Under the face window of our waitress robot the white head runs straight down to the neck and looks unfinished. Design a blue piece that gives the face a chin.

Heights are from the flat underside of the head, where the neck begins. The window's lower edge is at 37 mm, and its face stands 3.3 mm off the head. The head there is the lower part of a squared ellipsoid (exponent 2.3): centre at 110 mm, half width 104, half depth 107, and 121 mm from the centre down to its unbroken pole. The neck below is 92 mm across and must stay free, as the head is lifted off with it for service. Ear pods begin above 45 mm at the sides. There is no load beyond cleaning and the odd knock, and no screws may show. We paint it in house. 120 robots a year, one each.

I let the chin fill the band that is free: from 1 mm above the head's underside to 36 mm, a millimetre below the window. Toward the back it ends some 32 to 36 mm ahead of the head's centre, so it wraps the jaw but not the whole head.

Its inside repeats the ellipsoid with 0.2 mm for glue, so no screw shows. The outside has edges and a changing thickness, and at 120 a year a mould for it wouldn't pay; sintered PA12 is filled and painted instead.

A plain band would vanish under the window's gloss. So the front carries two ridges: a small rib at 13 mm that stands 13 mm off the head, and a crest at 26 mm that stands 16 mm off. Above the crest it falls back to about 6 mm, which still leaves a ledge of some 1.5 mm out from the window's face. The sections are 3 to 7 mm proud at the head's full width, but the chin ends ahead of that: at its back ends it is about 6 to 8 mm proud, which keeps the face narrow. All these are measured level, not square to the sloping head.

CAD program (CadQuery, mm):

```python
"""Chin guard, in its place on the robot: z is from the floor, with the head's underside at z = 1280, and the face looks toward -y."""

import math
import cadquery as cq

BOND = 0.2
HEAD_Y, HEAD_Z, HEAD_FLOOR = -2, 1390, 1280
HEAD_HALF, HEAD_DEEP, HEAD_UP, HEAD_DOWN, HEAD_FULL = 104, 107, 107, 121, 2.3
CHIN_EDGE = [(-130, 1316), (-62, 1316), (-38, 1311), (-34, HEAD_FLOOR + 1), (-130, HEAD_FLOOR + 1)]
CHIN = [(1280, 7, 9), (1289, 5, 9), (1293, 5, 13), (1296, 5, 10.5), (1306, 7, 16), (1317, 3, 5)]  # height, proud at the sides and at the front: a rib, and a crest over it


def sin(degrees):
    return math.sin(math.radians(degrees))


def cos(degrees):
    return math.cos(math.radians(degrees))


def ring(z, half, front, back, full=2, count=32):
    """Points round a level section of the head at z. full: 2 is an ellipse, 3 and more is squarer."""
    points = []
    for k in range(count):
        u, v = -sin(360 * k / count), cos(360 * k / count)
        reach = (abs(u) ** full + abs(v) ** full) ** (-1 / full)
        points.append(cq.Vector(half * u * reach, HEAD_Y + (back if v > 0 else front) * v * reach, z))
    return points


def section(points):
    """The closed smooth wire through points."""
    edge = cq.Edge.makeSpline(points, periodic=True, parameters=list(range(len(points) + 1)))
    return cq.Wire.assembleEdges([edge])


def skin(rings, wall=0, past=(0, 0)):
    """The solid through rings of points, or the room one wall inside it. past: how far each flat end moves out."""
    wires, last = [], len(rings) - 1
    for k, points in enumerate(rings):
        count, moved = len(points), []
        for j, point in enumerate(points):
            around = points[(j + 1) % count] - points[j - 1]
            along = rings[min(k + 1, last)][j] - rings[max(k - 1, 0)][j]
            moved.append(point - around.cross(along).normalized() * wall)
        if k in (0, last):
            shift = past[1] if k else -past[0]
            moved = [cq.Vector(q.x, q.y, points[0].z + shift) for q in moved]
        wires.append(section(moved))
    return cq.Solid.makeLoft(wires)


def skull(wall=0):
    """The head without its ears, or the surface one wall inside it."""
    rings = []
    for k in range(25):
        u, v = cos(-76 + 6.7 * k), sin(-76 + 6.7 * k)
        reach = (u ** HEAD_FULL + abs(v) ** HEAD_FULL) ** (-1 / HEAD_FULL)
        z = HEAD_Z + (HEAD_UP if v > 0 else HEAD_DOWN) * v * reach
        rings.append(ring(z, HEAD_HALF * u * reach, HEAD_DEEP * u * reach, HEAD_DEEP * u * reach, HEAD_FULL))
    return skin(rings, wall, (-wall, -wall))


def head_trim(edge, outside):
    """A raised cap on the head, bounded from the side by edge."""
    return (
        cq.Workplane("YZ")
        .polyline(edge)
        .close()
        .extrude(HEAD_HALF + 20, both=True)
        .intersect(cq.Workplane(obj=outside))
    )


wires = []
for z, side, front in CHIN:
    reach = (1 - ((HEAD_Z - z) / HEAD_DOWN) ** HEAD_FULL) ** (1 / HEAD_FULL)
    wires.append(section(ring(z, HEAD_HALF * reach + side, HEAD_DEEP * reach + front, HEAD_DEEP * reach, HEAD_FULL)))

guard = head_trim(CHIN_EDGE, cq.Solid.makeLoft(wires, True))
result = guard.cut(cq.Workplane(obj=skull(-BOND)))
```
